A control surface on our aircraft is a hollow plastic profile: nose radius 7 mm about the hinge axis, 50 mm from there to a 1.9 mm trailing edge, walls 1 mm. Its driven end needs closing, hinging and a lever. Datum is the outer face of the fixed rib beside it, on the hinge axis.

The surface must start 1.5 mm from that face, to leave room for growth in the sun. A steel pin, 3 × 14 mm, reaches 4 mm into the rib, in a bush bored blind, 4.5 mm deep. It has to draw back fully into your part, so that the surface comes off, and be kept by a small screw, 2.2 × 4.5 with a 4.2 mm head. The pushrod's clevis grips a brass bush, 3 mm outside and 2.5 long, 12 mm from the datum and 28 from the axis, square to the profile's chord. It pulls with up to 79 N. Make 300 a year, and as many mirrored.

End cap, hinge and lever become one piece, so 2.2 N m goes from the rod into the profile with no screws. The plug continues the profile's outline for 22 mm. A spigot then goes 10 mm into the hollow, with 0.1 mm round it for glue.

The pin runs in a 3.1 mm bore, 6 mm long. Behind it a pocket opens on the side away from the lever, 14.5 mm long, so the whole pin can slide back. The keeper's head sits 0.1 mm behind the pin's end and blocks it until the screw is out. From 1.35 mm deep on, the lever's foot fills half of that screw's 1.7 mm pilot hole, and the screw couldn't be driven home. So the hole is cut again after the lever is added, 5 mm deep from the pocket's roof.

In a bush 4.5 mm deep, the pin takes up most of the room for growth. With 0.5 mm to the end of its bush and 0.1 mm to the keeper, it jams once the surface has grown 0.6 mm toward the rib, not 1.5. The bush's designer is therefore asked to bore it 5.5 mm deep, which gives 1.6 mm. The plug suits that as it is: with the pin at the bottom of the deeper bush, 7 mm of it is still in the plug, enough to fill the 6 mm bore.

The lever is 2.5 mm thick, to suit the clevis, and broadens toward its foot. 10 mm from the axis it is 17 mm wide: 79 N × 18 mm over 120 mm³ is 12 MPa, well within ASA. Printing the plug on its end lays the layers along the lever, so the rod doesn't peel them apart. With this pocket and undercut, a mould would need slides that 300 a year don't repay.

CAD program (CadQuery, mm):

```python
"""Horn plug. z runs along the hinge axis from the plug's end face, 1.5 mm from the datum on the rib; the lever points to +y."""

import math
import cadquery as cq

SLIP = 0.1  # play a side in a bonded or sliding seat
THIN_PLY = 4
SPIGOT = 10
FLAP_CHORD = 50
FLAP_R = 7
FLAP_WALL = 1
TRAILING_EDGE = 1.9
FLAP_GAP = 1.5
END_PLUG = 22
HINGE_PIN = (3, 14)
PIN_GRIP = 6
HORN_BUSH = 3
KEEPER = (2.2, 4.5, 4.2, 1.8)
ARM = 28
ARM_T = 2.5
ARM_Y = 12


def flap_section(depth=0, length=FLAP_CHORD, z=0):
    """A round nose about the hinge and a straight wedge behind it."""
    wedge = math.asin((FLAP_R - TRAILING_EDGE / 2) / FLAP_CHORD)
    radius = FLAP_R - depth
    x, y, end = -radius * math.sin(wedge), radius * math.cos(wedge), radius / math.cos(wedge) - length * math.tan(wedge)
    return (
        cq.Workplane("XY", origin=(0, 0, z))
        .moveTo(x, -y)
        .threePointArc((radius, 0), (x, y))
        .lineTo(-length, end)
        .lineTo(-length, -end)
        .close()
    )


PIN_BORE = HINGE_PIN[0] + SLIP
KEEPER_AT = (0, PIN_BORE / 2 + SLIP, HINGE_PIN[1] - THIN_PLY - FLAP_GAP + KEEPER[2] / 2 + SLIP)


def keeper_hole(depth):
    return cq.Workplane("XZ", origin=KEEPER_AT).circle(0.85).extrude(-depth)


def make_end_plug():  # with its keeper screw out, the pin draws back into the pocket and the surface comes off
    hollow = flap_section(FLAP_WALL + 1.3, 29, z=1.5).extrude(END_PLUG + SPIGOT).intersect(
        cq.Workplane("XY", origin=(-FLAP_CHORD, -FLAP_R, 0))
        .box(FLAP_CHORD - 5.5, 2 * FLAP_R, 2 * (END_PLUG + SPIGOT), centered=False)
    )
    pocket = cq.Workplane("XY", origin=(-3.5, -2 * FLAP_R, PIN_GRIP)).box(
        7, 2 * FLAP_R + PIN_BORE / 2 + SLIP, HINGE_PIN[1] + 0.5, centered=False
    )
    return (
        flap_section()
        .extrude(END_PLUG)
        .union(flap_section(FLAP_WALL + SLIP, 32).extrude(END_PLUG + SPIGOT))
        .cut(hollow)
        .cut(cq.Workplane("XY").circle(PIN_BORE / 2).extrude(PIN_GRIP + 1))
        .cut(pocket)
        .cut(keeper_hole(2 * FLAP_R))
    )


arm_plane = cq.Workplane("XY", origin=(0, 0, ARM_Y - FLAP_GAP))
lever = (
    arm_plane.polyline([(-22, 3), (0, 3), (0, 10), (3.5, ARM), (-3, ARM + 1.8)])
    .close()
    .extrude(ARM_T / 2, both=True)
    .union(arm_plane.center(0, ARM).circle(3.5).extrude(ARM_T / 2, both=True))
    .cut(arm_plane.center(0, ARM).circle(HORN_BUSH / 2 + SLIP / 2).extrude(ARM_T, both=True))
)

plug = make_end_plug().union(lever)
plug = plug.cut(keeper_hole(5))  # again, as the lever's foot has filled half of the keeper's hole

result = plug
```
